A barbecue lid turns on two of these, one at each end of the firebox, and each must also stop the lid when it stands open. Measured from the pivot, the firebox's end wall has its top edge 23 mm below, and the bracket is fixed to that wall's inner face; an M5 shoulder screw enters at the pivot from outside, into a nut on the inner side. An 8 mm pin on the lid swings round at 45 mm radius, arrives from the front and must come to rest straight above the pivot, while the shut lid's rear flange stands 17 mm behind the pivot. A 50 N push on the open lid's grip, 416 mm from the pivot, is shared by the two brackets; 40,000 are needed a year, for use outdoors and near the fire.

The push gives 50 x 416 / (2 x 45) = 231 N at each pin, and that force decides the shape. I use a flat blank of 1.9 mm DC01, pierced and blanked in one stroke, then welded to the wall and coated against heat.

The ear is 20 mm wide and runs 55 mm down from the pivot, which leaves 32 mm on the wall for welds. Bending is worst at the wall's top edge: 25 N x 439 mm over a section modulus of 127 mm³ gives about 87 MPa.

Above the pivot a horn rises behind the pin's path. A round seat, 2 mm deep, takes the pin so that it can't slide up or down. The horn's back edge reaches 15 mm behind the pivot, inside the shut lid. The 5.2 mm hole passes the M5 thread, and the screw's shoulder bears on the face around it. With no bends, the same piece serves both ends.

The model, in OpenSCAD:

```openscad
// Hinge bracket.

$fn = 96;

PLATE_T = 1.9;
EAR_R = 10;
EAR_DOWN = 55;
STOP_ARM = 45;
STOP_D = 8;
HORN_BACK = 15;
CORNER_R = 3;
PIVOT_R = 2.6;
eps = 0.01;

front = STOP_D / 4;
top = STOP_ARM + STOP_D + 1;

// x, y, corner radius; the slight bend beside the pivot stays sharp
outline = [
    [-EAR_R, -EAR_DOWN, CORNER_R],
    [EAR_R, -EAR_DOWN, CORNER_R],
    [EAR_R, 0, 0],
    [HORN_BACK, top, CORNER_R],
    [front, top, CORNER_R],
    [front, STOP_ARM - STOP_D, CORNER_R],
    [-EAR_R, EAR_R, CORNER_R],
];

function xy(p) = [p[0], p[1]];
function unit(v) = v / norm(v);

// Points of the arc that rounds corner p between its neighbours a and b
function corner(a, p, b, r) =
    r == 0 ? [p] :
    let (
        u = unit(a - p),
        v = unit(b - p),
        half = acos(u * v) / 2,
        c = p + unit(u + v) * r / sin(half),
        d = p + u * r / tan(half) - c,
        start = atan2(d[1], d[0]),
        turn = sign(cross(-u, v)) * (180 - 2 * half),
        n = ceil($fn * abs(turn) / 360)
    )
    [for (i = [0 : n]) c + r * [cos(start + turn * i / n), sin(start + turn * i / n)]];

module blank() {
    n = len(outline);
    linear_extrude(PLATE_T)
        polygon([
            for (i = [0 : n - 1])
                each corner(
                    xy(outline[(i + n - 1) % n]),
                    xy(outline[i]),
                    xy(outline[(i + 1) % n]),
                    outline[i][2]
                )
        ]);
}

module stop() {
    translate([0, STOP_ARM, -eps])
        cylinder(d = STOP_D, h = PLATE_T + 2 * eps);
}

module pivot() {
    translate([0, 0, -eps])
        cylinder(r = PIVOT_R, h = PLATE_T + 2 * eps);
}

difference() {
    blank();
    stop();
    pivot();
}
```
